- Rotor of a reversible vane motor in a hand-held air tool; it also drives the first planetary stage.
- Datum: the cylinder's front face. Minus is forward.
- Cylinder: 47 mm long, bore 27 mm, its axis 1.75 mm off the rotor's. End plates close it, with 8.3 mm shaft holes. The rotor needs 0.04 mm of clearance at each end.
- Vanes: five, 2 mm thick, 7.2 mm high at mid-length, 46.85 mm long.
- Bearings: 8 × 19 × 6 mm from −9 to −3, 6 × 15 × 5 mm from 50 to 55. They are pressed on to a feeler gauge, which sets the end clearance.
- Planets: three, 18 teeth, module 0.6, shift 0.16, on an 8.7 mm radius, from −21.1 to −15.1, inside a 47-tooth ring. The stage ratio is 5.7. A carrier's face lies at −21.3.
- 0.9 N m stalled, 12,000 rpm at most.
- Wet air, oiled daily.
- 4,000 a year.

Motor and sun gear are one piece, which saves a coupling. The ratio asks for 47 / 4.7 = 10 teeth. They are hobbed and case-hardened; the 16MnCr5 core stays tough. The rest is turned and ground, with the slots sawn.

At 23.4 mm the rotor runs 13.5 − 1.75 − 11.7 = 0.05 mm from the cylinder's wall, which seals inlet from outlet. It is 46.92 mm long, 0.08 mm less than the cylinder.

The slots are 2.1 mm wide and 7.4 mm deep, so a vane can sink in fully. At full reach 3.7 mm of it is still held at mid-length. The slot floors lie 4.3 mm from the axis, just outside the 8 mm journal.

Neither bearing meets a shoulder, so each can be pressed to the position that gives the end clearance. The pinion measures 7.5 mm over its tips and passes through the 8 mm bearing.

Between them a 4.9 mm neck, slightly below the tooth roots, lets the hob run out. It sees only 900 / 23 = 39 N/mm² at stall.

The part in build123d (millimetres):

```python
"""Rotor."""

from collections import namedtuple
from math import acos, cos, pi, radians, sin, tan
from build123d import *

Bearing = namedtuple("Bearing", "bore inner_ring outside width")
Stage = namedtuple("Stage", "planet_w pin_d carrier_t")
PLAY = 0.04
BEARING_FIT = 0.006
FLOAT = 0.2
CYLINDER_LENGTH = 47
ROTOR_D, ROTOR_LENGTH, ROTOR_SHOULDER_D, ROTOR_NECK_D = 23.4, CYLINDER_LENGTH - 2 * PLAY, 8, 4.9
VANES = 5
SLOT_W, SLOT_FLOOR = 2.1, 4.3
REAR_PLATE_T = 8
FRONT_PLATE_T = 14
PLATE_WEB = 3
PLATE_RELIEF = 0.4
REAR_BEARING = Bearing(6, 8.9, 15, 5)
FRONT_BEARING = Bearing(8, 11.5, 19, 6)
MODULE = 0.6
SUN_TEETH = 10
BACKLASH = 0.03
SUN_SHIFT = 0.4
SUN_D = 7.5
STAGES = FIRST, SECOND = Stage(6, 4, 6), Stage(11, 5, 7)
WASHER_T = 0.91
X_REAR_PLATE = 73
X_CYLINDER = X_REAR_PLATE - CYLINDER_LENGTH
X_WASHER = X_CYLINDER - FRONT_PLATE_T - WASHER_T


def rod(d, start, end, edge=0.3):
    """The outline of a plain round with broken edges."""
    return [(d - 2 * edge, start), (d, start + edge), (d, end - edge), (d - 2 * edge, end)]


def half_section(outline):
    """What lies between a turned outline and its axis."""
    rows = [(0, outline[0][1]), *outline, (0, outline[-1][1]), (0, outline[0][1])]
    with BuildSketch(Plane.XZ) as section:
        with BuildLine():
            for (d0, z0, *_), (d1, z1, *radius) in zip(rows, rows[1:]):
                if radius:
                    RadiusArc((d0 / 2, z0), (d1 / 2, z1), -radius[0])
                elif (d0, z0) != (d1, z1):
                    Line((d0 / 2, z0), (d1 / 2, z1))
        make_face()
    return section.sketch


def turn(outline, mode=Mode.ADD, at=Location()):
    revolve(at * half_section(outline), Axis.Z.located(at), mode=mode)


def ring(outside, inside, length, start=0):
    with BuildPart() as part:
        with BuildSketch(Plane.XY.offset(start)):
            Circle(outside / 2)
            if inside:
                Circle(inside / 2, mode=Mode.SUBTRACT)
        extrude(amount=length)
    return part.part


def gear_outline(teeth, shift, thinning=BACKLASH, tip_d=None, root_d=None):
    """Involute teeth, one of them on +x."""
    pressure = radians(20)
    tip = (tip_d or MODULE * (teeth + 2 + 2 * shift)) / 2
    root = (root_d or MODULE * (teeth - 2.5 + 2 * shift)) / 2
    base = MODULE * teeth / 2 * cos(pressure)
    heel = root + 0.3 * MODULE if root < base else root  # where the root's rounding begins
    half_at_base = (pi / 2 + 2 * shift * tan(pressure) - thinning / MODULE) / teeth + tan(pressure) - pressure
    radii = [max(root, base) + (tip - max(root, base)) * k / 4 for k in range(5)]
    flank = [(r, half_at_base - tan(acos(base / r)) + acos(base / r)) for r in radii]
    with BuildSketch() as sketch:
        with BuildLine():
            for k in range(teeth):
                def point(r, angle):
                    return r * cos(2 * pi * k / teeth + angle), r * sin(2 * pi * k / teeth + angle)
                foot, top = flank[0][1], flank[-1][1]
                for side in (-1, 1):
                    Spline([point(r, side * angle) for r, angle in flank])
                    if root < base:
                        Line(point(heel, side * foot), point(base, side * foot))
                ThreePointArc(point(tip, -top), point(tip, 0), point(tip, top))
                ThreePointArc(point(heel, foot), point(root, pi / teeth), point(heel, 2 * pi / teeth - foot))
        make_face()
    return sketch.sketch


def sun_teeth():
    return gear_outline(SUN_TEETH, SUN_SHIFT, tip_d=SUN_D)


PINION = (X_WASHER - X_CYLINDER - FIRST.planet_w, X_WASHER - X_CYLINDER)  # the rotor's z starts at the cylinder's front end
FRONT_JOURNAL = (FRONT_BEARING.bore + BEARING_FIT, -PLATE_WEB - FRONT_BEARING.width, PLAY)
REAR_JOURNAL = (REAR_BEARING.bore + BEARING_FIT, CYLINDER_LENGTH + PLATE_WEB - PLATE_RELIEF, CYLINDER_LENGTH + REAR_PLATE_T - FLOAT)
ROTOR = [*rod(*FRONT_JOURNAL)[:2], (FRONT_JOURNAL[0], PLAY), (ROTOR_D, PLAY), (ROTOR_D, PLAY + ROTOR_LENGTH), (ROTOR_SHOULDER_D, PLAY + ROTOR_LENGTH),
         (ROTOR_SHOULDER_D, REAR_JOURNAL[1]), (REAR_JOURNAL[0], REAR_JOURNAL[1]), *rod(*REAR_JOURNAL)[2:]]

with BuildPart() as rotor:
    turn(ROTOR)
    add(ring(ROTOR_NECK_D, 0, FRONT_JOURNAL[1] - PINION[1], PINION[1]))  # run-out for the hob
    extrude(Pos(Z=PINION[0]) * sun_teeth(), FIRST.planet_w)
    with BuildSketch(), PolarLocations(SLOT_FLOOR, VANES):
        Rectangle(ROTOR_D / 2, SLOT_W, align=(Align.MIN, Align.CENTER))
    extrude(amount=CYLINDER_LENGTH, mode=Mode.SUBTRACT)

result = rotor.part
```
